- Carries the electrics inside a sealed rover hull, above the two drive motors. 20 a year.
- Datum: mid-plane, rear face of a steel bulkhead, top of the two reducers, in mm.
- Supports: a tapped M5 hole in each reducer's top at x ±125, 408 behind; the bulkhead has 5.5 mm holes at x ±60, 24 up, reached from its front only.
- Motor bodies end 7 below the datum. Their sockets rise 20 above it, outside x ±111, between 145 and 246 behind.
- To carry, length x width (screw spacing): converter 100 x 80 (80), relay 100 x 75 (80), contactor 56 x 80 (66 across its width), fuse blocks 110 x 34 (60) and 60 x 30 (40), receiver 44 x 30 (28), all with M4 threads in their bases; a board 120 x 90 on four M3 points.
- Load: 1.6 kg at 10 g.

The plate spans 408 mm between bulkhead and reducers. At 10 g the units weigh 157 N and the plate itself 75 N. The heaviest units sit near mid-span, so all of it is taken there: the moment is at most 232 x 0.408 / 4 = 24 N m. Over a 200 mm wide, 3 mm sheet that makes 80 MPa, half of the 160 MPa that 5052-H32 bears before it yields. Aluminium needs no paint in here.

It is laser cut, with a single bend: a 36 mm flange standing up against the bulkhead. Clinch nuts in the flange take the screws that come from the front.

The width is 200 mm, which leaves 11 mm to the motor sockets on each side. Only at the rear do two ears reach out to the reducers. Their holes are 6.5 mm for M5 screws, since reducers and bulkhead never line up exactly.

The boxed units are screwed from below, so all of them are fitted on the bench. The board gets four clinched standoffs. The loaded plate then goes into the hull as one unit.

CAD program (CadQuery, mm):

```python
"""Equipment plate. Lies on both reducers and is screwed to the rear bulkhead.

x = 0 is the mid-plane, z = 0 the top of the reducers. y runs forward, and the bulkhead's rear face is at y = 107.66.
"""

import cadquery as cq

THIN = 1.9
LIGHT = 2.28
MEDIUM = 3.04
HEAVY = 4.76
BEND_R = {THIN: 2, LIGHT: 3, MEDIUM: 4, HEAVY: 9}
CLEAR = {3: 3.4, 4: 4.5, 5: 5.5, 6: 6.6, 8: 9, 10: 11, 12: 13.5, 16: 17.5}
CLINCH_HOLE = {3: 4.2, 4: 5.4, 5: 6.4}
SIDES = (-1, 1)
HULL_X = 195
WALL_X = HULL_X - MEDIUM
BATTERY = (310, 290, 250)
PAD_GAP = 4.3
BATTERY_Y = 260
BULKHEAD_Y = [BATTERY_Y + way * (BATTERY[1] / 2 + PAD_GAP) for way in SIDES]
SPROCKET_AT = (-394, 232)
GEAR_BOX = 124
REDUCER_X = WALL_X - HEAVY
REDUCER_PAD = 94
MOTOR_X = REDUCER_X - GEAR_BOX / 2
SHELF_X = 100
SHELF_SCREW_X = 60
SHELF_SCREW_RISE = 24
CONTROLLER = (120, 90)
CONTROLLER_AT = (0, -245)
BOARD_MARGIN = 5
UNITS = {
    "Main converter": ((100, 80, 40), (-45, -130), [(-40, 0), (40, 0)]),
    "Radio receiver": ((44, 30, 16), (60, -165), [(-14, 0), (14, 0)]),
    "Contactor": ((56, 80, 66), (55, -70), [(0, -33), (0, 33)]),
    "Fuse holder": ((110, 34, 36), (-40, -30), [(-30, 0), (30, 0)]),
    "Branch fuse holder": ((60, 30, 30), (-50, -68), [(-20, 0), (20, 0)]),
    "Safety relay": ((100, 75, 45), (0, 42), [(-40, 0), (40, 0)]),
    "Computer": ((230, 170, 75), (0, -150), [(x, y) for x in (-80, 80) for y in (-60, 60)]),
    "12 V converter": ((74, 74, 32), (-70, -305), [(0, -28), (0, 28)]),
    "5 V converter": ((64, 54, 22), (100, -295), [(0, -18), (0, 18)]),
    "Router": ((110, 85, 30), (-102, -285), [(-40, 0), (40, 0)]),
    "CAN adapter": ((70, 45, 20), (110, -175), [(-25, 0), (25, 0)]),
    "Inertial unit": ((47, 44, 24), (0, -130), [(-16, 0), (16, 0)]),
    "Lidar interface": ((90, 70, 30), (95, -30), [(-32, 0), (32, 0)]),
    "Satellite receiver": ((80, 55, 25), (-90, -30), [(-28, 0), (28, 0)]),
}
SHELF_UNITS = list(UNITS)[:6]


def corners(width, height, at=(0, 0)):
    return [(at[0] + i * width / 2, at[1] + j * height / 2) for i in SIDES for j in SIDES]


SHELF_SCREWS = [(side * MOTOR_X, SPROCKET_AT[0] + REDUCER_PAD) for side in SIDES]


def board_holes(size, at=(0, 0)):
    return corners(size[0] - 2 * BOARD_MARGIN, size[1] - 2 * BOARD_MARGIN, at)


def unit_screws(names):
    return [(UNITS[name][1][0] + x, UNITS[name][1][1] + y) for name in names for x, y in UNITS[name][2]]


def holes(workplane, points, diameter, depth):
    return workplane.pushPoints(points).circle(diameter / 2).extrude(depth)


front, (ear_x, ear_y) = BULKHEAD_Y[0] - MEDIUM, SHELF_SCREWS[1]
half = [(SHELF_X, front), (SHELF_X, ear_y + 25), (ear_x + 12, ear_y + 12), (ear_x + 12, ear_y - 12)]
rear, top = half[-1][1], SHELF_SCREW_RISE + 12

sheet = (
    cq.Workplane("YZ")
    .polyline([(front, top), (front, 0), (rear, 0), (rear, MEDIUM), (front - MEDIUM, MEDIUM), (front - MEDIUM, top)])
    .close()
    .extrude(half[-1][0], both=True)
    .edges(cq.selectors.NearestToPointSelector((0, front, 0)))
    .fillet(BEND_R[MEDIUM] + MEDIUM)
    .edges(cq.selectors.NearestToPointSelector((0, front - MEDIUM, MEDIUM)))
    .fillet(BEND_R[MEDIUM])
)
outline = cq.Workplane("XY").polyline([*half, *[(-x, y) for x, y in half[::-1]]]).close().extrude(50, both=True)

result = (
    sheet.intersect(outline)
    .cut(holes(cq.Workplane("XY"), SHELF_SCREWS, CLEAR[5] + 1, 2 * MEDIUM))
    .cut(holes(cq.Workplane("XY"), unit_screws(SHELF_UNITS), CLEAR[4], 2 * MEDIUM))
    .cut(holes(cq.Workplane("XY"), board_holes(CONTROLLER, CONTROLLER_AT), CLINCH_HOLE[3], 2 * MEDIUM))
    .cut(
        holes(
            cq.Workplane("XZ", origin=(0, front, 0)),
            [(side * SHELF_SCREW_X, SHELF_SCREW_RISE) for side in SIDES],
            CLINCH_HOLE[5],
            2 * MEDIUM,
        )
    )
)
```
